- Cuts the foil on wine bottles; folds into the back of a corkscrew's handle.
- Datum: its pivot, a 3.3 mm rivet. Shut, x runs toward the handle's tail and y toward its back.
- Slot: 2.5 mm wide.
- A spring lies 2.75 mm below the pivot, sloping 5.5° down toward the tail, and presses with up to about 170 N. It may be lifted 0.6 mm.
- At 140° open, the spring offers a stop face 2.8 mm tailward of the pivot, 1.3 mm deep and undercut 15°.
- Shut, the blade can rest on a 2.5 mm pin at (-11.3, 3.2).
- Steel inside the handle reaches up to (-44.8, 10.9), (-34.8, 11.4) and (-27.3, 10.4); the slot is closed beyond x = -51.8.
- The handle's back is at y = 12.4 where x = -30; a thumbnail opens the blade there.
- Wet use. 100,000 a year.

An edge that touches steel each time it shuts goes blunt. So a blunt land behind the edge rests on the pin, and the edge itself is hollow, with a 65 mm radius, and passes over the steel in the handle.

It is blanked from 420 stainless, hardened to 53 HRC and ground to 2.4 mm for the slot. The hollow is 38 mm long, and its front 34 mm is sharp, with 14 scallops that bite into foil. They are ground 0.5 mm into it from one side at 30°, and overlap, so their points stand 0.3 mm high.

The tang has two flats, 2.75 mm from the pivot, one for each position. The corners between them reach 3.3 mm and lift the spring by about 0.6 mm. An undercut shoulder 1.1 mm high meets the spring's stop at 140°, so cutting pulls the two together.

The spine stands about 5 mm above the handle at x = -30. A nail groove there is 13.6 mm long and 0.7 mm deep.

The model, in FreeCAD:

```python
"""Foil knife, shut. x and y run as in the brief, but the pivot, its datum, is at KNIFE_PIVOT; z = 0 is the middle of the blade's thickness."""

from math import cos, radians, sin, sqrt, tan

import FreeCAD as App
import Part
from FreeCAD import Vector

SLOT = 2.5  # in the handle
TANG_T = SLOT - 0.1  # the knife is ground to this, so that it moves in the slot


def polar(centre, angle, along, across=0.0):
    """The point that lies along a direction from centre, and across it to the left."""
    c, s = cos(radians(angle)), sin(radians(angle))
    return centre[0] + along * c - across * s, centre[1] + along * s + across * c


PIVOT_D = 2.5  # the pin that the shut blade rests on
BUSH_D = 3.3  # the rivet that the knife turns on
PIVOT_PLAY = 0.05  # of this rivet in the reamed tang
STOP_RIVET = (95.5, 2.5)  # the shut blade rests on it
KNIFE_PIVOT = (106.8, -0.7)
TAIL_SLOPE = -5.5
KNIFE_SWING = 140
KNIFE_FLAT, KNIFE_CAM, CAM_R, KNIFE_HEEL, HEEL_RELIEF = 2.75, 2.9, 0.6, 5, 0.6
SHOULDER_AT, SHOULDER_H, SHOULDER_HOOK, SHOULDER_R = 2.8, 1.1, 15, 0.25
RICASSO_L, RICASSO_SLOPE = 5, -12  # the blunt land behind the edge
SPINE = [(103, 6.5, 20), (93.5, 12, 20), (77, 17, 60), (64, 18.4, 13)]
EDGE_TIP, EDGE_R = (57, 12.4), 65  # hollow edge
TEETH, TOOTH_PITCH, TOOTH_R, TOOTH_DEPTH, BEVEL_ANGLE = 14, 2.4, 2.4, 0.5, 30
NICK_AT, NICK_ANGLE, NICK_L, NICK_DEPTH = (77, 14.4), -13, 13.6, 0.7
NICK_R = (NICK_L**2 / 4 + NICK_DEPTH**2) / (2 * NICK_DEPTH)


def on_tang(along, across, turned=0):
    """A point of the knife's tang, as it lies on the spring when the knife is opened by turned."""
    return polar(KNIFE_PIVOT, TAIL_SLOPE + turned, along, across)


def tang_corner(turned, way):
    """Where a flat of the tang meets the cam between the two flats."""
    half = radians(KNIFE_SWING / 2)
    return on_tang(way * (KNIFE_CAM - KNIFE_FLAT * cos(half)) / sin(half), -KNIFE_FLAT, turned)


def shoulder(height, turned=0, gap=0.0):
    """The root and the tip of the shoulder that stops the open blade. It is undercut, so a cut draws the spring in."""
    return [(*on_tang(SHOULDER_AT - gap - h * tan(radians(SHOULDER_HOOK)), -KNIFE_FLAT - h, turned), SHOULDER_R) for h in (0, height)]


KNIFE = [
    *[(*polar(STOP_RIVET, RICASSO_SLOPE, along, PIVOT_D / 2), r) for along, r in ((-RICASSO_L / 2, 0), (RICASSO_L / 2, 1.5))],
    (*on_tang(-KNIFE_HEEL, HEEL_RELIEF - KNIFE_FLAT), 1.5), (*on_tang(0, -KNIFE_FLAT), 0),
    (*tang_corner(0, 1), CAM_R), (*tang_corner(KNIFE_SWING, -1), CAM_R), *shoulder(SHOULDER_H, KNIFE_SWING),
    *SPINE, (*EDGE_TIP, 0),
]
EDGE_HEEL = KNIFE[0][:2]


def outline(corners):
    """A face with these rounded corners."""
    points = [Vector(x, y, -TANG_T / 2) for x, y, r in corners]
    bends = []
    for i, (x, y, r) in enumerate(corners):
        point = points[i]
        back = (points[i - 1] - point).normalize()
        ahead = (points[(i + 1) % len(points)] - point).normalize()
        half = back.getAngle(ahead) / 2
        middle = point + (back + ahead).normalize() * (r / sin(half) - r)
        bends.append((point + back * (r / tan(half)), middle, point + ahead * (r / tan(half)), r))
    edges = []
    for i, (start, middle, end, r) in enumerate(bends):
        edges.append(Part.LineSegment(bends[i - 1][2], start).toShape())
        if r:
            edges.append(Part.Arc(start, middle, end).toShape())
    return Part.Face(Part.Wire(edges))


def knife_edge():
    start, end = Vector(*EDGE_TIP, -TANG_T / 2), Vector(*EDGE_HEEL, -TANG_T / 2)
    chord = end - start
    sag = EDGE_R - sqrt(EDGE_R**2 - chord.Length**2 / 4)
    middle = (start + end) * 0.5 + Vector(-chord.y, chord.x, 0).normalize() * sag
    return Part.Arc(start, middle, end).toShape()


def tooth_centres():
    """The middles of the scallops that are ground along the edge."""
    edge = knife_edge()
    spots = [edge.getParameterByLength((k + 0.5) * TOOTH_PITCH) for k in range(TEETH)]
    return [edge.valueAt(s) + edge.tangentAt(s).cross(Vector(0, 0, 1)) * (TOOTH_R - TOOTH_DEPTH) for s in spots]


def knife_blank():
    chord = Part.LineSegment(Vector(*EDGE_HEEL, -TANG_T / 2), Vector(*EDGE_TIP, -TANG_T / 2)).toShape()
    hollow = Part.Face(Part.Wire([knife_edge(), chord])).extrude(Vector(0, 0, TANG_T))
    return outline(KNIFE).extrude(Vector(0, 0, TANG_T)).cut(hollow)


pivot_hole = Part.makeCylinder((BUSH_D + PIVOT_PLAY) / 2, 2 * TANG_T, Vector(*KNIFE_PIVOT, -TANG_T))
knife = knife_blank().cut(pivot_hole)

for centre in tooth_centres():
    tooth = Part.makeCone(TOOTH_R + TANG_T / tan(radians(BEVEL_ANGLE)), TOOTH_R, TANG_T, centre)
    knife = knife.cut(tooth)

nick_centre = Vector(*NICK_AT, TANG_T / 2 + NICK_R - NICK_DEPTH)
nick_axis = Vector(*polar((0, 0), NICK_ANGLE, 0, 1), 0)
nick = Part.makeCone(NICK_R, NICK_R - 1, 1, nick_centre, nick_axis).fuse(
    Part.makeCone(NICK_R, NICK_R - 1, 1, nick_centre, nick_axis * -1)
)

result = knife.cut(nick)
Part.show(result)
```
